Rain and sun cover for a drone's electronics, 60 a year. Datum: midway between the four posts, on the upper face of the frame's top plate; x left, y aft.

The frame spans x ±139, y -90 to 191, and reaches 48 mm down. Four M3 posts at (±36, ±12) end at z = 75.3. A sensor turret with a 96 × 70 mm foot stands centrally on the cover, and its cables need a 20 mm hole. Inside, a computer reaches z = 28 at y 106 to 166, and a cable coil z = 65 in the middle.

Arm tubes, 26 × 40 mm and wrapped in 1.5 mm foam, leave at z = -24, 38.5° off the nose through (±192, -150) and 55° off the tail through (±141, 204). Leg fittings, 47 mm wide up to z = -36 and 36 mm above that, leave sideways at y = 22 up to z = -10. A 69 mm motor sits in front at z = -25, and a stop pin swings beside it, up to 43 mm from its axis. The 104 mm wide plate that carries it stands inside the cover from y = -116 and reaches z = 27. Folded arm tubes lie outside x = ±155. -20 to 60 °C.

A light, weatherproof shell in small numbers suits vacuum forming. ASA keeps its strength in sunlight, and the tool costs far less than an injection mould. Forming into a hollow tool puts the accurate surface outside.

The shell is about 320 × 290 × 128 mm with a wall of 1.7 mm. It reaches z = -51, 3 mm below the frame. Sides have 1.5° of draft to release, and edges are rounded to 7 mm so that the sheet doesn't thin sharply. The roof is flat over the posts, where the turret stands, and falls away in facets; behind, it still clears the computer.

Seven notches are routed after forming: four for arms, two for leg fittings and one for the motor. Each arm notch leaves 1 mm round the tube, which squeezes the foam by a third and steadies the skirt. Post holes and cable hole are drilled in a jig.

CAD program (CadQuery, mm):

```python
"""Canopy. Here z = 0 is the floor under the drone; the brief's datum lies at z = 354, with the same x and y."""

from math import cos, radians, sin, tan
import cadquery as cq

MOTOR_XY = 353.5
ARM_Z = 330
ARM_L = 260  # hinge face to rotor axis
FRONT_ANGLE, REAR_ANGLE = 38.5, 55  # off the nose and off the tail
TUBE_W = 26
TUBE_H = 40
ROOT_CLAMP = {"front": 118, "rear": 60}  # inward from the hinge face
LEG_Y = 22
BRACKET_W = 36
SOCKET_WALL = 3.5
CANOPY_Z, CANOPY_TOP, CANOPY_WALL, CANOPY_R, CANOPY_DRAFT = 303, 431, 1.68, 7, 1.5
NOTCH_R, CANOPY_PORT = 3, 20
CANOPY_PLAN = [(0, -124), (51, -124), (147, -52), (117, 164), (92, 199), (0, 199)]
ROOF = [((0, -122, 384), (50, -122, 384), (0, -36, CANOPY_TOP)), ((144, -50, 419), (82, -36, CANOPY_TOP), (96, -68, 413)),
        ((144, -50, 419), (78, 37, CANOPY_TOP), (82, -36, CANOPY_TOP)), ((144, -50, 420), (115, 164, 363), (78, 37, CANOPY_TOP + 1)),
        ((0, 38, CANOPY_TOP), (60, 38, CANOPY_TOP), (0, 194, 394))]
POST_XY = (36, 12)
GIMBAL = (0, -248, 329)
X, Y, Z = cq.Vector(1, 0, 0), cq.Vector(0, 1, 0), cq.Vector(0, 0, 1)
SIDES = (1, -1)
CLEAR = {2.2: 2.4, 2.5: 2.8, 3: 3.4, 4: 4.5, 5: 5.5}


def both_sides(half):
    """Corners on the side of +u, and their mirror images."""
    return half + [(-u, v) for u, v in half[::-1]]


SOCKET_H = TUBE_H + 2 * SOCKET_WALL


def arm_way(end, side):
    if end == "front":
        return cq.Vector(side * sin(radians(FRONT_ANGLE)), -cos(radians(FRONT_ANGLE)), 0)
    return cq.Vector(side * sin(radians(REAR_ANGLE)), cos(radians(REAR_ANGLE)), 0)


def arm_root(end, side):
    """The inner end of the root clamp, on the arm's axis."""
    motor = cq.Vector(side * MOTOR_XY, -MOTOR_XY if end == "front" else MOTOR_XY, ARM_Z)
    return motor - arm_way(end, side) * (ARM_L + ROOT_CLAMP[end])


def canopy_facets():
    """A point of each face, and its outward normal."""
    facets = [(cq.Vector(0, 0, CANOPY_TOP), Z)]
    for a, b in zip(CANOPY_PLAN, CANOPY_PLAN[1:]):
        out = cq.Vector(b[1] - a[1], a[0] - b[0], 0).normalized()
        facets.append((cq.Vector(*a, CANOPY_Z), (out + Z * tan(radians(CANOPY_DRAFT))).normalized()))
    for a, b, c in ([cq.Vector(*p) for p in points] for points in ROOF):
        normal = (b - a).cross(c - a).normalized()
        facets.append((a, normal if normal.z > 0 else normal * -1))
    return facets + [(cq.Vector(-p.x, p.y, p.z), cq.Vector(-n.x, n.y, n.z)) for p, n in facets if abs(n.x) > 1e-6]


def canopy_core():
    """The flat-faced solid that lies CANOPY_R inside the canopy's skin."""
    core = cq.Workplane(origin=(0, 0, CANOPY_Z - 20)).box(500, 500, 200, centered=(True, True, False))
    for point, normal in canopy_facets():
        plane = cq.Plane(origin=point - normal * CANOPY_R, normal=normal)
        core = core.cut(cq.Workplane(plane).rect(2000, 2000).extrude(1000))
    return core.solids().val()


def canopy_body(core, inset):
    """The solid inside the canopy's skin, less inset all round, with rounded edges."""
    shells = core.shell([], CANOPY_R - inset, kind="arc").Shells()
    outer = max(shells, key=lambda s: s.Area())
    return cq.Workplane(obj=cq.Solid.makeSolid(outer))


NOTCH_REACH = 60


def canopy_notches():
    """For the arms, the leg fittings and the roll motor: a point inside the wall, the way out, the section and its corner radius."""
    low, side, top = CANOPY_Z - 20, TUBE_W / 2 + 1, ARM_Z + TUBE_H / 2 + 1
    arm = [(side, low), (side, top - 7.5), (side - 7.5, top)]
    socket = [(SOCKET_H / 2 + 1, low), (SOCKET_H / 2 + 1, 318)]
    bracket = [(BRACKET_W / 2 + 1, low), (BRACKET_W / 2 + 1, 345)]
    notches = [(arm_root(end, s), arm_way(end, s), arm, NOTCH_R) for end in ROOT_CLAMP for s in SIDES]
    notches += [(cq.Vector(s * 120, LEG_Y, 0), X * s, leg, NOTCH_R) for s in SIDES for leg in (socket, bracket)]
    return notches + [(cq.Vector(0, -112, 0), Y * -1, [(45, low), (45, GIMBAL[2] + 39)], 24)]


def make_canopy():
    core = canopy_core()
    canopy = canopy_body(core, 0).cut(canopy_body(core, CANOPY_WALL))
    canopy = canopy.cut(cq.Workplane(origin=(0, 0, CANOPY_Z)).rect(500, 500).extrude(-50))

    for at, way, half, radius in canopy_notches():
        corners = both_sides(half)
        section = cq.Sketch().polygon(corners + corners[:1]).vertices("not <Y").fillet(radius).reset()
        plane = cq.Plane(origin=(at.x, at.y, 0), xDir=Z.cross(way), normal=way)
        canopy = canopy.cut(cq.Workplane(plane).placeSketch(section).extrude(NOTCH_REACH))

    # under the turret's foot
    roof = cq.Workplane(origin=(0, 0, CANOPY_TOP))
    posts = roof.rarray(2 * POST_XY[0], 2 * POST_XY[1], 2, 2).circle(CLEAR[3] / 2).extrude(-(CANOPY_WALL + 1))
    port = cq.Workplane(origin=(0, 0, CANOPY_TOP)).circle(CANOPY_PORT / 2).extrude(-(CANOPY_WALL + 1))
    return canopy.cut(posts).cut(port)


result = make_canopy()
```
